Two upright rails form the fixed outer frame of a lift truck's telescopic mast. Heights count from the rail's lower end.
- The next stage climbs inside on rollers 109.6 mm across and 36 mm wide. The highest roller's axis comes to 1,980 mm.
- The mast pivots on a trunnion in each rail's back, at a height of 845 mm. Its spigot is 44.8 mm across and is welded in.
- Cylinders hold the mast's foot, so each rail carries a bending moment of up to 11 kN m at the pivot, in the rollers' plane.
- A foot plate and several cross ties are welded on.
- Hands can reach the upper end.
- 400 a year.

A hot-rolled channel is both the beam and the roller track, so I need no machined guide. The section is 140 × 55 × 15 mm in S355. Between its flanges are 110 mm, which leaves the rollers 0.4 mm of play, and 40 mm of flange take their 36 mm tyres.

At the pivot the web has a 45 mm hole, but it sits on the neutral axis and costs little. The section modulus there is still about 115,000 mm³, so 11 kN m give 96 MPa.

The rail is 2,020 mm long, which carries the track 40 mm past the highest roller's axis. It is sawn to length and drilled once, for the trunnion; ties and foot are only welded on. The upper end's sawn edges are broken by 0.3 mm.

The model, in CadQuery:

```python
"""Outer rail."""

import cadquery as cq

THICK = 20
EDGE_BREAK = 0.3  # cut edges that a hand meets are ground back by this before painting
GROUND = 45
FLOOR = GROUND + THICK
MAST_CHANNEL = 140, 55, 15
SPIGOT = 45
LUG_H = 45
PIN_Z = FLOOR + LUG_H
OUTER_TOP = 2080
OUTER_Z = 60
PIVOT_Z = PIN_Z + 795


def channel(section, length, journals=()):
    """Hot-rolled channel along z, its back on y = 0, with holes for journals. The sawn edges of its free end are broken."""
    wide, high, wall = section
    inner = wide / 2 - wall
    body = (
        cq.Workplane("XY")
        .polyline([
            (-wide / 2, 0),
            (wide / 2, 0),
            (wide / 2, high),
            (inner, high),
            (inner, wall),
            (-inner, wall),
            (-inner, high),
            (-wide / 2, high),
        ])
        .close()
        .extrude(length)
        .faces(">Z")
        .edges()
        .chamfer(EDGE_BREAK)
    )
    for z in journals:
        body = body.cut(cq.Workplane("XZ", origin=(0, 0, z)).circle(SPIGOT / 2).extrude(-wall))
    return body


result = channel(MAST_CHANNEL, OUTER_TOP - OUTER_Z, [PIVOT_Z - OUTER_Z])
```
